A robot's turret turns on its base through a hollow reducer full of semi-fluid grease. Twelve cables in a bundle 65 mm across pass down the middle. I need the piece that keeps grease and cables apart; it turns with the turret.

Datum: the turret's top seat, measuring downward.
- Seat: bore 100 mm, 20 mm deep and open to the grease below, with four M6 threads on a 116 mm circle at 45°.
- From 33 to 242 mm: the reducer's input sleeve, bore 96 mm, spins around it at up to about 930 rpm.
- From 257 to 269 mm: a lip seal 90 x 110 x 12 in the fixed base.

At the top, the bundle is gripped by a rubber block, 91 mm across and 20 mm thick before squeezing. A plate presses it down, with four M6 screws on a 116 mm circle at 0°. The turret swings 170° each way at up to 100°/s. 150 a year.

The seal fixes the outside at 90 mm, which leaves 3 mm all round to the spinning sleeve. An 80 mm bore passes the 65 mm bundle and leaves a 5 mm wall.

The tube reaches 280 mm below the seat, 11 mm past the seal. A 20° cone at its foot, about 6 mm long, opens the lip during assembly and ends before the seal's working track. That track is hardened and ground, because the lip rubs there at every swing.

At the top, a pilot of 99.92 mm centres the tube in the turret, so that it runs true in the seal. The flange is bedded in flange sealant, because grease can creep up past the pilot's 0.08 mm of play. The 130 mm flange is 8 mm thick. It has four clearance holes at 45° and four M6 threads between them for the plate.

The rubber sits in a counterbore 88 mm wide and 18 mm deep. It starts 3 mm wider and 2 mm thicker, so the plate squeezes it onto the cables against a 4 mm shoulder.

C45 heavy tube suits turning and hardens at the track.

CAD program (FreeCAD, mm):

```python
"""Turret tube. z = 0 is the turret's top seat and z points up, so depths below the seat are negative.

TURRET_SEAT and PAD are heights over the floor; PAD is that top seat, TURRET_SEAT the turret's underside on the reducer.
"""

import math
import FreeCAD as App
import Part
from FreeCAD import Vector

SLIP = 0.08
CLEAR = {3: 3.4, 4: 4.5, 5: 5.5, 6: 6.6, 8: 9, 10: 11, 12: 13.5, 16: 17.5, 20: 22, 24: 26}


def polar(r, angle):
    return r * math.cos(math.radians(angle)), r * math.sin(math.radians(angle))


def ring(d, count, start=None):
    """Places on a bolt circle; they straddle +x unless a start angle is given."""
    return [polar(d / 2, (180 / count if start is None else start) + 360 * k / count) for k in range(count)]


RV1_FACE = 84
BASE_SEAL_SHAFT = 90
SEAL_LEAD = 2.25  # depth of the 20 degree cone that leads a tube into its seal, DIN 3760
TURRET_SEAT = 250
PAD = 420
TUBE1_FLANGE, TUBE1_SPOTS, TUBE1_BORE, TUBE1_PILOT = 130, ring(116, 4), 80, 100
GLAND_SEAT, GLAND_CIRCLE = 88, 116  # a grommet's counterbore, and the screw circle of the plate that squeezes it there
GROMMET_SEAT = 18

BASE_FLOOR = TURRET_SEAT - RV1_FACE
TUBE_FLANGE = 8
LENGTH = PAD - BASE_FLOOR + 26
PILOT_LENGTH = 16
EDGE = 1


def drilled(z0, z1, spots, d):
    return [Part.makeCylinder(d / 2, z1 - z0, Vector(x, y, z0)) for x, y in spots]


def make_turret_tube():
    shaft, pilot, flange = BASE_SEAL_SHAFT / 2, (TUBE1_PILOT - SLIP) / 2, TUBE1_FLANGE / 2
    bore, seat = TUBE1_BORE / 2, GLAND_SEAT / 2
    bottom, top = -LENGTH, TUBE_FLANGE
    seat_floor = top - GROMMET_SEAT

    outside = [
        (shaft - SEAL_LEAD, bottom),
        (shaft, bottom + SEAL_LEAD / math.tan(math.radians(20))),
        (shaft, -PILOT_LENGTH),
        (pilot - EDGE, -PILOT_LENGTH),
        (pilot, -PILOT_LENGTH + EDGE),
        (pilot, 0),
        (flange - EDGE, 0),
        (flange, EDGE),
        (flange, top - EDGE),
        (flange - EDGE, top),
    ]
    inside = [
        (bore + EDGE, bottom),
        (bore, bottom + EDGE),
        (bore, seat_floor - EDGE),
        (bore + EDGE, seat_floor),
        (seat, seat_floor),
        (seat, top - EDGE),
        (seat + EDGE, top),
    ]
    points = [Vector(r, 0, z) for r, z in outside + inside[::-1]]
    profile = Part.Face(Part.makePolygon(points + points[:1]))
    tube = profile.revolve(Vector(0, 0, 0), Vector(0, 0, 1), 360)

    screws = drilled(-1, top + 1, TUBE1_SPOTS, CLEAR[6])
    gland = drilled(-2, top + 1, ring(GLAND_CIRCLE, 4, 0), 6)
    return tube.cut(screws + gland)


result = make_turret_tube()
Part.show(result)
```
